- Lid over a robot's neck bearings; it also carries the decorative collar round the neck.
- Datum: neck axis at the top of the bearing housing.
- Housing: 52 mm across, with four M3 threads at radius 22.3 mm, on the x and y axes.
- The upper bearing's outer ring, 37 mm outside, ends flush with the housing and must not lift.
- The head's spindle, 28.5 mm across, turns in the middle.
- The collar has two posts standing on the lid at x ±58 mm. They take 3.5 mm thread-forming screws from below.
- A servo's top lies 8 mm beneath, on one side.
- Load: the collar's weight; the head's weight goes down into the housing.
- Indoors, hidden; 500 a year.

Two jobs at one level fit one flat plate. With so little load, 2 mm mild steel, laser cut, is enough and needs no bend.

The 33 mm centre hole does the sorting. It leaves 2.25 mm of air round the turning spindle, yet the plate still overlaps the outer ring by 2 mm all round and keeps it down. The outline is 136 × 56 mm. The width covers the 52 mm housing, and the length carries the collar's posts at ±58 mm with 10 mm of plate beyond them. Four 3.4 mm holes match the housing's threads, and two 3.8 mm holes let the collar's screws through. Their heads fit in the 8 mm above the servo. The corners are rounded by 12 mm.

The model, in OpenSCAD:

```openscad
// Neck cap. Keeps the bearings in, and carries the collar.

$fn = 96;

COLLAR_POSTS = [[58, 0], [-58, 0]];
SHANK_HOLE = 3.8;

CLEAR_M3 = 3.4;  // clearance hole
NECK_CAP_T = 2;
NECK_CAP = [136, 56];
NECK_CAP_R = 12;
NECK_CAP_BORE = 33;
NECK_CAP_HOLES = ring(22.3, 4, 0);
eps = 0.01;

function ring(radius, count, start = 0) =
    [for (k = [0 : count - 1]) let (a = start + 360 * k / count) radius * [cos(a), sin(a)]];

module rounded_rectangle(size, r) {
    offset(r = r)
        square([size.x - 2 * r, size.y - 2 * r], center = true);
}

// Round holes through the cap, as tools to subtract.
module holes(d, points) {
    for (p = points)
        translate([p.x, p.y, -eps])
            cylinder(d = d, h = NECK_CAP_T + 2 * eps);
}

difference() {
    linear_extrude(height = NECK_CAP_T)
        rounded_rectangle(NECK_CAP, NECK_CAP_R);
    holes(NECK_CAP_BORE, [[0, 0]]);
    holes(CLEAR_M3, NECK_CAP_HOLES);
    holes(SHANK_HOLE, COLLAR_POSTS);
}
```
